The front half of a burette's head carries drive and display, meets the rear half at the glass cylinder's axis and forms half of a foot that turns in a 40.3 mm seat. Sideways, up and forward from that axis at the wheel shaft's height, in mm, lie: the 6 x 128 shaft, 17 forward; gear carrier screws at ±20.5, ±35, 8; rear-half screws at ±17, -45 and 55.5, 11; board screws at ±7, -12, 27.4; two oval keys of 14 x 9.6 at ±17.5, -19; a display pane of 53 x 21.5 x 1.5, tilted up 18°, 24 from the shaft; a window from -54 to -102; a 26 mm cap at 67.5; and the deck, at -116. A 40 mm circlip at -111 presses the foot down with 100 N, the drive lifts with up to 50 N, splashes are wiped off, and 3,000 are made a year.

Nearly everything in the head hangs on this half, so it is moulded in one piece with its bosses. ASA suits a housing that is only wiped. Walls are 2 mm, and side cores form what the main pull can't reach.

The shaft is longer than the housing is wide. Two 7 mm slots therefore run from the joint to the shaft's place, and the finished drive slides in from behind.

The display opening is 48.5 x 17.5 mm. It leaves a border of 2 mm or more behind which the pane is glued all round, so that splashes stay out. Key holes have 0.15 mm of play and widen forward.

The foot is 40 mm outside and 34.4 mm inside. In the circlip's groove, 37.5 mm across, 1.55 mm of wall remain. Both halves together have 175 mm² there, so the drive's 50 N make 0.3 MPa.

CAD program (CadQuery, mm):

```python
"""Front shell."""

import cadquery as cq
from math import cos, radians, sin, tan

WALL = 2
DRAFT = 0.8
SLOPE = 0.01  # draft of long flat faces
STAND_FLOOR = 3
BOTTLE_H = 225
RIM = STAND_FLOOR + BOTTLE_H
COCK = RIM + 35  # stopcock and spout; the valve unit's heights count from here
POD = COCK + 134  # wheel shaft; the head's heights count from here
DECK_TOP = 18
SLEEVE_R = 14
RING_AT = 18.2
RING_H = 12
RING_GAP = 0.3
RING_LIP = 2.2
FOOT_R, FOOT_BORE = 20, 17.2
WAVE_H = 2.4
SHIM_T = 1
CIRCLIP_GROOVE = 37.5
CIRCLIP_T = 1.75
WAVE_AT = COCK + RING_AT + RING_H - RING_LIP - WAVE_H
CIRCLIP_AT = WAVE_AT - SHIM_T - CIRCLIP_T
BODY_R = 31
HEAD_TOP = 67.5
DOME_R = 200
TOP_CAP_R = 13
HEAD_FOOT, FOOT_END = COCK + RING_AT + RING_H + RING_GAP - POD, COCK + DECK_TOP - POD
POD_Y, POD_R, POD_END_R, POD_HALF = -17, 29.5, 27.8, 33
WINDOW_Y = -6
WINDOW_LOW = -101.7
WINDOW_HIGH = -54
STEP_TOP = -94
STEP_R = 27.5
WINDOW_PEGS, PEG_D = [(x, z) for x in (-28.3, 28.3) for z in (-98.5, -58)], 1.8
DISPLAY_TILT, BEZEL, VIEW_W, VIEW_H = 18, 24, 48.5, 17.5
KEY_X = 17.5
KEY_Z = -19
KEY_W = 14
KEY_H = 9.6
KEY_EAR = 1.4
KEY_PLAY = 0.4
PILOT = 2.2
SHELL_SCREWS, SHELL_JOINT = [(x, z) for x in (-17, 17) for z in (-45, 55.5)], -11
CARRIER_SCREWS, CARRIER_JOINT = [(x, z) for x in (-20.5, 20.5) for z in (-35, 35)], -8
BOARD_Y = -27.4
BOARD_HIGH = 21
BOARD_SCREWS = [(-7, -12), (7, -12)]
SWITCH_H = 5
KEY_BACK = BOARD_Y - SWITCH_H - KEY_PLAY
KEY_STOP = KEY_BACK - KEY_EAR
DISPLAY = cq.Plane((0, POD_Y, 0), (1, 0, 0), (0, -cos(radians(DISPLAY_TILT)), sin(radians(DISPLAY_TILT))))


def outline(*points, plane="XZ", origin=(0, 0, 0)):
    """A closed sketch through (u, v)."""
    return cq.Workplane(plane, origin=origin).polyline(points).close()


def rod(d, start, end, draft=0.0):
    """A round post or bore from start to end, which widens by the draft."""
    start = cq.Vector(*start)
    way = cq.Vector(*end) - start
    if draft:
        return cq.Solid.makeCone(d / 2, d / 2 + way.Length * tan(radians(draft)), way.Length, start, way)
    return cq.Solid.makeCylinder(d / 2, way.Length, start, way)


def block(x, y, z):
    """A box between pairs of limits."""
    return cq.Solid.makeBox(*(abs(b - a) for a, b in (x, y, z)), cq.Vector(min(x), min(y), min(z)))


def pad(x, y, z, width, height, length, draft):
    """A rectangle at y, drawn forward by length while it widens by the draft."""
    spread = 2 * length * tan(radians(draft))
    return (
        cq.Workplane("XZ", origin=(x, y, z))
        .rect(width, height)
        .workplane(offset=length)
        .rect(width + spread, height + spread)
        .loft()
    )


def tower(wall):
    """The round upright of the head with its domed top, wall inside its skin."""
    dome = (
        cq.Workplane("XY")
        .sphere(DOME_R - wall)
        .rotate((0, 0, 0), (0, 1, 0), 90)
        .translate((0, 0, HEAD_TOP - DOME_R))
    )
    form = (
        cq.Workplane("XY", origin=(0, 0, HEAD_FOOT + wall / 2))
        .circle(BODY_R - wall)
        .extrude(200)
        .rotate((0, 0, 0), (0, 0, 1), 90)
        .intersect(dome)
    )
    return form if wall else form.faces("%SPHERE").edges().fillet(0.8)


def barrel(wall):
    return (
        cq.Workplane("XY")
        .moveTo(-POD_HALF, 0)
        .lineTo(-POD_HALF, POD_END_R - wall)
        .threePointArc((0, POD_R - wall), (POD_HALF, POD_END_R - wall))
        .lineTo(POD_HALF, 0)
        .close()
        .revolve(360, (0, 0, 0), (1, 0, 0))
        .intersect(cq.Workplane(obj=block((wall - POD_HALF, POD_HALF - wall), (-40, 40), (-40, 40))))
        .translate((0, POD_Y, 0))
    )


def storey(low, high):
    """All between two heights, with draft both ways from the parting."""
    lean = 50 * SLOPE
    return outline(
        (-50, low + lean), (0, low), (50, low + lean), (50, high - lean), (0, high), (-50, high - lean),
        plane="YZ", origin=(-50, 0, 0),
    ).extrude(100)


def casing():
    """Tower, barrel, the decks above and below the window, and the foot with the circlip's groove."""
    low, high = CIRCLIP_AT - POD, CIRCLIP_AT + CIRCLIP_T + 0.1 - POD
    room = tower(WALL).intersect(
        storey(WINDOW_HIGH + WALL, 90)
        .union(storey(STEP_TOP, WINDOW_HIGH))
        .union(storey(HEAD_FOOT + 2.8, STEP_TOP - 2.4))
    )
    foot = outline(
        (0, FOOT_END), (FOOT_R - 0.3, FOOT_END), (FOOT_R, FOOT_END + 0.5), (FOOT_R, low),
        (CIRCLIP_GROOVE / 2, low), (CIRCLIP_GROOVE / 2, high), (FOOT_R, high),
        (FOOT_R, HEAD_FOOT + 1), (0, HEAD_FOOT + 1),
    ).revolve(360, (0, 0, 0), (0, 1, 0))
    case = (
        tower(0)
        .union(barrel(0))
        .edges("%BSPLINE")
        .fillet(1.5)
        .intersect(storey(HEAD_FOOT, 90))
        .union(foot)
        .cut(room)
        .cut(rod(2 * FOOT_BORE, (0, 0, FOOT_END), (0, 0, HEAD_FOOT + 4)))
        .cut(rod(2 * SLEEVE_R + 1.2, (0, 0, HEAD_FOOT), (0, 0, WINDOW_HIGH + 5)))
        .cut(rod(2 * TOP_CAP_R + 0.3, (0, 0, HEAD_TOP - 5), (0, 0, HEAD_TOP + 1)))
    )
    # ribs under the top cap's flange
    flange = outline(
        (0, 50), (TOP_CAP_R - 0.5, 50), (TOP_CAP_R - 0.5, HEAD_TOP - 4.6),
        (TOP_CAP_R + 2.3, HEAD_TOP - 4.6), (TOP_CAP_R + 2.3, 70), (0, 70),
    ).revolve(360, (0, 0, 0), (0, 1, 0))
    for x in (-6, 6):
        rib = pad(x, 0, HEAD_TOP - 3.5, 0.8, 6.5, 40, 0.6)
        case = case.union(rib.intersect(tower(WALL / 2)).cut(flange))
    return case


def window_frame():
    """All in front of the window's joint, between its edges, which spread toward the front."""
    low, high, lean = WINDOW_LOW, WINDOW_HIGH + WINDOW_Y * SLOPE, (40 + WINDOW_Y) * SLOPE
    return outline(
        (WINDOW_Y, low), (WINDOW_Y, high), (-40, high + lean), (-40, low - lean),
        plane="YZ", origin=(-40, 0, 0),
    ).extrude(80)


def front_openings():
    """Window, display recess and key holes."""
    top = STEP_TOP - 2 * WINDOW_Y * SLOPE
    step = outline(
        (-40, HEAD_FOOT - 1), (40, HEAD_FOOT - 1), (40, top + 40 * SLOPE), (-40, top - 40 * SLOPE),
        plane="YZ", origin=(-40, 0, 0),
    ).extrude(80).intersect(cq.Workplane(obj=rod(2 * STEP_R, (0, 0, HEAD_FOOT), (0, 0, STEP_TOP + 1))))
    window = window_frame().cut(step)
    recess = (
        cq.Workplane(DISPLAY)
        .workplane(offset=BEZEL)
        .rect(VIEW_W, VIEW_H)
        .workplane(offset=8)
        .center(0, -1.1)
        .rect(VIEW_W + 14, VIEW_H + 4.6)
        .loft(ruled=True)
    )
    return [window, recess, *[oval(0.15, x, KEY_STOP, 14, 0.25) for x in (-KEY_X, KEY_X)]]


def oval(margin, x, y, length, spread):
    """A key's outline with that margin at y, drawn forward by length while it spreads."""
    return (
        cq.Workplane("XZ", origin=(x, y, KEY_Z))
        .ellipse(KEY_W / 2 + margin, KEY_H / 2 + margin)
        .workplane(offset=length)
        .ellipse(KEY_W / 2 + margin + spread, KEY_H / 2 + margin + spread)
        .loft()
    )


def key_rooms():
    """Where the keys go in from behind."""
    return [oval(0.15, x, KEY_STOP, KEY_STOP - BOARD_Y + 1, 0.12) for x in (-KEY_X, KEY_X)]


def pod_room():
    wide, high = POD_HALF - WALL, POD_END_R - 1.5
    opening = outline(
        (wide - 0.1, -19.5), (wide - 0.1, 19.5), (27.3, high), (-27.3, high),
        (0.1 - wide, 19.5), (0.1 - wide, -19.5), (-27.3, -high), (27.3, -high),
    ).extrude(50, taper=DRAFT)
    bezel = cq.Workplane(DISPLAY).workplane(offset=BEZEL).rect(200, 200).extrude(100)
    return barrel(WALL).union(block((-40, 40), (POD_Y, 0), (-40, 40))).intersect(opening).cut(bezel)


shell = casing().intersect(cq.Workplane(obj=block((-40, 40), (-60, 0), (-120, 80)))).cut(pod_room())

# bosses, pads and the step behind the window
inside = outline(
    (STEP_R - WALL, HEAD_FOOT + 1), (BODY_R, HEAD_FOOT + 1), (BODY_R, STEP_TOP - 1), (STEP_R - WALL, STEP_TOP - 1)
).revolve(180, (0, 0, 0), (0, -1, 0))
for places, joint in ((SHELL_SCREWS, SHELL_JOINT), (CARRIER_SCREWS, CARRIER_JOINT)):
    for x, z in places:
        inside = inside.union(rod(6, (x, joint, z), (x, -30, z), DRAFT))
for x, z in BOARD_SCREWS:
    inside = inside.union(rod(4.6, (x, BOARD_Y, z), (x, -50, z), DRAFT))
for x in (-16, 16):
    inside = inside.union(pad(x, BOARD_Y, BOARD_HIGH + 3, 1.2, 10, 12, DRAFT))
for x in (-KEY_X, KEY_X):
    inside = inside.union(oval(1.7, x, KEY_STOP, 12, 0.3))
for x, z in WINDOW_PEGS:
    if z > STEP_TOP:
        inside = inside.union(pad(x * 1.01, 0, z + 1.3, 5, 7.4, -WINDOW_Y + 0.5, DRAFT))
shell = shell.union(inside.intersect(tower(WALL / 2).union(barrel(WALL / 2))))

for opening in [*front_openings(), *key_rooms()]:
    shell = shell.cut(opening)
for places, joint in ((SHELL_SCREWS, SHELL_JOINT), (CARRIER_SCREWS, CARRIER_JOINT)):
    for x, z in places:
        shell = shell.cut(rod(PILOT, (x, joint - 12.2, z), (x, joint, z), 0.6))
for x, z in BOARD_SCREWS:
    shell = shell.cut(rod(1.6, (x, BOARD_Y - 9, z), (x, BOARD_Y, z), 0.6))
for x, z in WINDOW_PEGS:
    shell = shell.cut(rod(PEG_D + 0.2, (x, WINDOW_Y, z), (x, 0, z)))

# the shaft slides in from behind, hidden by the wheels
shaft = cq.Workplane("YZ", origin=(-POD_HALF, 0, 0)).slot2D(-2 * POD_Y + 7, 7).extrude(2 * POD_HALF)
result = shell.cut(shaft)
```
